The tail of a wrist splint lies on the thumb side of the forearm, and your strap holds it there. It goes once round the arm and a soft pad.

Seen along the arm, with y away from the thumb and z up, it wraps these arcs (y, z, radius in mm): the pad's top, 30 round (−1.9, 1.6) and (1.9, −1.6); the pad's far edge, 10 round (21, −8); the underside, 25.2 round (−3, 0.5); the thumb side, 25.2 round (−16.5, 0.5). On the thumb side it passes inside the splint's keeper, in a recess 20.4 mm wide and 1.5 mm deep that slants by 23 degrees. It is sewn there through six holes, 6 mm to each side of its middle.

A hook tape, 13 mm wide, will close it. It pulls on the keeper with up to 84 N. It is put on every day, over sweaty skin; 50 a year.

The keeper covers only some 60 degrees of the thumb side's arc, so the strap's two runs leave it about 120 degrees apart, one up and one down round the arm. Each then carries about 84 / (2 × cos 60°) = 84 N. Webbing of 18 by 1.5 mm then sees 84 / 27 = 3.1 MPa. The recess sets the size more than the load does: the webbing fills its depth and leaves 1.2 mm on each side, and the stitches, 6 mm off the middle, still have 3 mm of cloth outside them.

It is laser-cut from loop-faced webbing, so the hook tape can catch anywhere along it and the girth needs no buckle. A buckle would also press on the arm.

The strap follows the given arcs once round, in a slice slanted by 23 degrees like the recess. Its two ends meet on top of the pad. There the closure is in reach of the other hand, and foam lies between it and the skin.

CAD program (CadQuery, mm):

```python
"""Forearm strap."""

import math
import cadquery as cq

KNIT = 1.0  # polyester-elastane power knit, which stretches to twice its length and keeps a heat-set shape
WEBBING = 1.5
SEAM = 0.2  # gap between the strap's two ends
PAD_ROLL, PAD_RADIUS, PAD_FOAM, PAD_CROWN = 40, 23, 6, 5
STRAP_WIDTH, STRAP_SLANT, STRAP_X = 18, 23, -1
STRAP_ROUND = [(-3, 0.5, 25.2), (21, -8, 10), (-16.5, 0.5, 25.2)]  # y, z, radius: under the arm, pad's edge, thumb side


def belt_line(circles, out):
    """Once round these circles (y, z, radius), so far outside them, from the start of the last straight run."""
    runs = []
    for (y0, z0, r0), (y1, z1, r1) in zip(circles[-1:] + circles[:-1], circles):
        angle = math.atan2(z1 - z0, y1 - y0) - math.acos((r0 - r1) / math.hypot(y1 - y0, z1 - z0))
        c, s = math.cos(angle), math.sin(angle)
        runs.append(((y0 + c * (r0 + out), z0 + s * (r0 + out)), (y1 + c * (r1 + out), z1 + s * (r1 + out))))
    line = cq.Workplane("YZ").moveTo(*runs[0][0])
    for (_, end), (start, _) in zip(runs, runs[1:] + runs[:1]):
        line = line.lineTo(*end).tangentArcPoint(start, relative=False)
    return line.close()


def strap_line(out):
    """Once round arm and pad, from the pad's crown."""
    y, z = (PAD_CROWN / 2 * f(math.radians(PAD_ROLL)) for f in (math.cos, math.sin))
    over = PAD_RADIUS + PAD_FOAM + KNIT
    return belt_line([(-y, z, over), STRAP_ROUND[2], *STRAP_ROUND[:2], (y, -z, over)], out)


def strap_way(width, x=STRAP_X):
    """The slanted slice of space in which the strap lies."""
    return cq.Workplane().box(width, 600, 600).rotate((0, 0, 0), (0, 0, 1), -STRAP_SLANT).translate((x, 0, 0))


thick = WEBBING

# the webbing's middle surface, without the slice's two flat sides
middle = strap_line(WEBBING / 2).extrude(100, both=True).intersect(strap_way(STRAP_WIDTH))
faces = middle.faces().filter(lambda f: abs(f.normalAt().x) < 0.5).vals()

cloth = [face.thicken(way * thick / 2) for face in faces for way in (1, -1)]

# the opening on the pad's crown
seam = (
    cq.Workplane()
    .box(200, SEAM, 100, centered=(True, True, False))
    .rotate((0, 0, 0), (1, 0, 0), -PAD_ROLL)
)

result = cq.Workplane(obj=cloth[0].fuse(*cloth[1:]).clean()).cut(seam)
```
